We need the rear member of a towing robot's welded base frame; 12 a year. The frame is a ring of 31.75 mm square stainless tube, 1.9 mm wall, with cut corners. Measure from the member's middle, right positive, looking forward.

- The ring's middle line turns 45° at ±295.6 mm. The ring's tubes are open to each other at the corners and otherwise welded shut; the rear half has no other vent.
- Castor pads 110 mm wide are welded underneath, centred at ±265 mm. One may push up with 0.9 kN.
- Covers and a battery switch are held on the outer face by M4 screws, 25.5 mm below the frame's top, at ±223, ±257, +131 and +189 mm. Nobody can reach behind them.

The area is hosed with detergent.

Corners that must weld up flush call for the ring's own section, so this is 31.75 × 1.9 mm tube in 304, which stands the detergent. Both ends are sawn at 22.5°, half of each 45° turn. That makes the outer face 604 mm long and the inner one 578 mm.

The castor load acts about 31 mm from a corner. As a simple beam the tube sees some 26 N m there, about 13 MPa, so the section needs no reinforcement.

Six 6 mm holes in the outer wall take M4 rivet nuts, since no nut can be held inside. They sit 9.6 mm below the tube's middle, still on the flat of the wall.

Hot gas leaves through these holes during welding. A 3 mm hole in the middle of the underside drains what pickling leaves inside and keeps the tube vented once the nuts are set. It serves the neighbouring tubes too, through the open mitres, and lies clear of both castor pads.

CAD program (OpenSCAD, mm):

```openscad
/* Rear end, drawn turned round: its outer face looks toward +y, so x runs to the robot's left. The origin is the middle of the tube. */

$fn = 96;

SKIN = 1.52;
STRIP = 3.04;
TUBE = 31.75;
TUBE_WALL = 1.9;
TUBE_R = 3;
MITRE = 22.5;
VENT = 3;
LOW_W = 775;
LOW_CUT = 80;
LEDGE_Z = 175;
SEAM_X = 240;
SEAM_SCREW = 17;
SEAM_HIGH_Z = 148;
ISOLATOR_X = 160;
ISOLATOR_PITCH = 58;
SKIRT_FLANGE = 0.8;
RIVET_NUT = 6;  // body
FRAME_TOP = LEDGE_Z - SKIN;
FRAME_Z = FRAME_TOP - TUBE / 2;
SKIRT_SHIM = STRIP;
RING_W = LOW_W - 2 * (SKIN + SKIRT_SHIM + SKIRT_FLANGE) - TUBE;  // on the tubes' middle lines
RING_CUT = LOW_CUT - TUBE / 2 * (2 - sqrt(2));

SIDES = [1, -1];
SKIRT_SCREWS = [for (s = SIDES, a = SIDES) s * (SEAM_X + a * SEAM_SCREW)];
ISOLATOR_SCREWS = [for (a = SIDES) ISOLATOR_X + a * ISOLATOR_PITCH / 2];
outside = [for (x = concat(SKIRT_SCREWS, ISOLATOR_SCREWS)) -x];

length = RING_W - 2 * RING_CUT;  // on the middle line
x = length / 2;
end = TUBE * tan(MITRE);

module rounded_square(size, r) {
    offset(r = r) square(size - 2 * r, center = true);
}

module tube() {
    rotate([90, 0, 90])
        linear_extrude(2 * (x + end), center = true)
            difference() {
                rounded_square(TUBE, TUBE_R);
                rounded_square(TUBE - 2 * TUBE_WALL, TUBE_R - TUBE_WALL);
            }
}

module mitred() {
    linear_extrude(2 * TUBE, center = true)
        polygon([[end - x, -TUBE], [x - end, -TUBE], [x + end, TUBE], [-x - end, TUBE]]);
}

// Round hole through the wall at the origin.
module pierce(d) {
    cylinder(d = d, h = 4 * TUBE_WALL, center = true);
}

difference() {
    intersection() {
        tube();
        mitred();
    }
    for (px = outside)
        translate([px, TUBE / 2, SEAM_HIGH_Z - FRAME_Z])
            rotate([90, 0, 0])
                pierce(RIVET_NUT);
    translate([0, 0, -TUBE / 2])
        pierce(VENT);
}
```
